- Holds the safety latch of a balancer's top hook shut, with about 3 N at 26 mm from the pivot.
- 20,000 a year, one for each balancer.
- Datum: the latch's pivot, a 4 mm rivet; x toward the hook's neck, z up.
- The rivet passes through an ear 3 mm thick in the middle of the hook. The latch's cheeks stand either side, 13.6 mm apart inside.
- Fixed support: the hook's neck, about 7 mm from the pivot in x at z 11.
- Moving support: the inner face of the latch's web, 7.5 mm from the pivot on the other side, free from 2 to 29 mm up the latch. Shut, the latch leans 5.5° toward the neck, so this face is 6.5 mm from the pivot in x at z 11.
- The latch opens by 41° toward the neck and must always spring back. It is opened when the unit is hung and at inspections.
- Oil mist and dust; no maintenance.

The ear splits the space on the rivet into two gaps of 5.3 mm. A double torsion spring uses both and pushes the latch evenly, so it does not twist on its rivet. A bridge joins the two coils round the ear and rests on the neck. The two free legs, 12 mm long, press on the latch's web.

The wire is 0.9 mm. Each coil has 4.4 turns, close wound, and takes 5 mm of its gap. The inside is 5.9 mm across, which stays clear of the 4 mm rivet as the coil tightens. The bridge's legs are 3.3 mm apart inside, just over the ear.

The spring is coiled 38° more open than it sits. That gives 41 N mm a coil with the latch shut, 82 N mm in all, or 3.2 N at 26 mm. Opening adds 41°, so a coil then carries 85 N mm and 32 × 85 / (π × 0.9³) = 1,190 MPa. Hard-drawn 301 bears this for occasional use, and being stainless it needs no coating.

The part in FreeCAD (millimetres):

```python
"""Latch spring, drawn as it sits with the latch shut; free, its legs stand 38 degrees further from the bridge.

The origin is the latch's pivot. Z runs along the rivet; -Y points up, leaning 15 degrees toward the hook's neck.
"""

import math
import FreeCAD as App
import Part
from FreeCAD import Vector


def polar(angle, r):
    return Vector(r * math.cos(math.radians(angle)), r * math.sin(math.radians(angle)), 0)


TORSION_WIRE = 0.9
TORSION_R = 3.4
TORSION_PITCH = 0.93
TORSION_WRAP = 1592
TORSION_LEG = 12
BRIDGE_W, BRIDGE_BEND = 4.2, 1.8


def torsion_line():
    """From one leg on the latch's web over the bridge on the hook's neck to the other leg."""
    w = BRIDGE_W / 2
    coil = Part.makeHelix(TORSION_PITCH, TORSION_PITCH * TORSION_WRAP / 360, TORSION_R).Edges[0]
    low_coil = coil.mirror(Vector(0, 0, 0), Vector(0, 0, 1)).Edges[0]
    coil.translate(Vector(0, 0, w))
    low_coil.translate(Vector(0, 0, -w))

    # the legs and the bridge start at the vertices of the coils
    coil_start, coil_end = [v.Point for v in coil.Vertexes]
    low_start, low_end = [v.Point for v in low_coil.Vertexes]
    leg = polar(TORSION_WRAP + 90, TORSION_LEG)

    def bridge_point(y, z):
        return Vector(TORSION_R, y, z)

    y_bend = -TORSION_LEG + BRIDGE_BEND
    z_bend = w - BRIDGE_BEND
    m = BRIDGE_BEND * math.sqrt(0.5)
    bridge = [
        Part.makeLine(low_start, bridge_point(y_bend, -w)),
        Part.Arc(bridge_point(y_bend, -w), bridge_point(y_bend - m, -z_bend - m), bridge_point(-TORSION_LEG, -z_bend)).toShape(),
        Part.makeLine(bridge_point(-TORSION_LEG, -z_bend), bridge_point(-TORSION_LEG, z_bend)),
        Part.Arc(bridge_point(-TORSION_LEG, z_bend), bridge_point(y_bend - m, z_bend + m), bridge_point(y_bend, w)).toShape(),
        Part.makeLine(bridge_point(y_bend, w), coil_start),
    ]

    low_leg = Part.makeLine(low_end + leg, low_end)
    high_leg = Part.makeLine(coil_end, coil_end + leg)
    return Part.Wire([low_leg, low_coil] + bridge + [coil, high_leg])


path = torsion_line()
d = TORSION_WIRE

leg = path.Edges[0]
start = leg.valueAt(leg.FirstParameter)
direction = leg.tangentAt(leg.FirstParameter)
section = Part.Wire([Part.makeCircle(d / 2, start, direction)])

result = path.makePipeShell([section], True, False)
Part.show(result)
```
